A dredging arm's boom is a welded box, and the stick hinges between two plates at its tip. Design that plate.

Datum: the hinge pin's axis; distances run back along the boom, heights are square to it.

- The box's side wall is 8 mm thick. Its end edge runs from 135 mm back at height -12 to 175 mm back at height 104. At 290 mm back, the wall spans heights 27 to 141.
- The plate lies on the wall's outer face.
- A bearing boss of 90 mm diameter is welded through it on the pin's axis.
- Each sideways sweep of the arm twists the boom. The plate then sees 40 kN at the pin, in its own plane and square to the boom, reversing every sweep.
- It works under water.
- 40 a year, in pairs.

The plate is a cantilever from the end of the box. At mid-height the wall ends 155 mm behind the pin, so 40 kN gives 6.2 kN m there. The plate is about 152 mm deep at that place. With 20 mm thickness its modulus is 77,000 mm³ and the stress about 80 MPa. Half the thickness would double it, too much for a load that reverses at every sweep.

The depth matters as much. A plate that ran straight from 5 mm inside the wall's edges, 290 mm back, to the round end at the pin would be about 113 mm deep there. Its stress would swing from +146 to -146 MPa, a range of 290 MPa, where the plate is welded to the wall's end. A plate with such a lap weld bears a range of 63 MPa two million times, and so 290 MPa only about 20,000 times. At 9 s a sweep, there and back, that is 100 hours of digging, and less if water gets at the steel. So the plate stands 35 mm above the wall's upper corner and 9 mm below its lower one. Little more would fit: the cable of the pin's angle sensor runs close below, and at the end of the stick's swing the boss in its heel passes 19 mm above. Along the weld at the wall's end, the range is greatest at the lower corner, where the moment is 5.4 kN m, and is about 120 MPa. The plate bears that about 290,000 times, or for 1,400 hours. This too is less if water gets at the steel, so the paint must be kept whole there and the weld looked over for cracks.

Round the boss the outline has a 60 mm radius, so 15 mm of steel stays outside the 90.4 mm hole.

On the wall, the plate runs back to 380 mm and ends in two tails with a notch between them. The weld is longer this way and does not cross the wall in one straight line where it bends most. Against tails that end at 290 mm, this takes about 40% off the load on the weld. At their ends, where the wall spans heights 49 to 171, the tails stay about 5 mm inside the wall's edges, which leaves room for the fillet. A slot 16 mm wide for a further weld would be too narrow to weld soundly through 20 mm of steel: the usual least is the thickness and 8 mm, so 28 mm. Even that, in the middle of the weld, would add only about 2% against turning, so there is no slot. The plate is cut by laser from S355.

CAD program (FreeCAD, mm):

```python
"""Fork plate.

x runs forward along the boom from the pin at its other end, so the hinge pin's axis stands at x = BOOM_LONG, y = 0; y is the height. The plate lies on z = 0.
"""

import math
import FreeCAD as App
import Part
from FreeCAD import Vector

SLIP = 0.4  # of a piece that is welded into a cut hole
BOSS_D = 90
BOOM_LONG = 1340
FORK_T = 20
FORK_ROOT, FORK_R = ((1200, 135), (960, 166), (1020, 92), (960, 54)), 60  # shoulder over the wall's end, upper tail, notch, lower tail


def polar(radius, angle):
    return Vector(radius * math.cos(math.radians(angle)), radius * math.sin(math.radians(angle)), 0)


def tangent(centre, radius, corner, side):
    """The angle on the circle where a line from the corner touches it; side is 1 or -1."""
    line = corner - centre
    return math.degrees(math.atan2(line.y, line.x) + side * math.acos(radius / line.Length))


centre = Vector(BOOM_LONG, 0, 0)
corners = [Vector(x, y, 0) for x, y in FORK_ROOT]

# The nose runs anticlockwise from the lower tail's line to the shoulder's
first = tangent(centre, FORK_R, corners[-1], 1)
last = tangent(centre, FORK_R, corners[0], -1)
start, middle, end = [centre + polar(FORK_R, first + f * ((last - first) % 360)) for f in (0, 0.5, 1)]

nose = Part.Arc(start, middle, end).toShape()
sides = Part.makePolygon([end] + corners + [start])
shape = Part.Face(Part.Wire([nose] + sides.Edges))

flat = shape.extrude(Vector(0, 0, FORK_T))
hole = Part.makeCylinder((BOSS_D + SLIP) / 2, FORK_T + 2, centre - Vector(0, 0, 1))

result = flat.cut(hole)
Part.show(result)
```
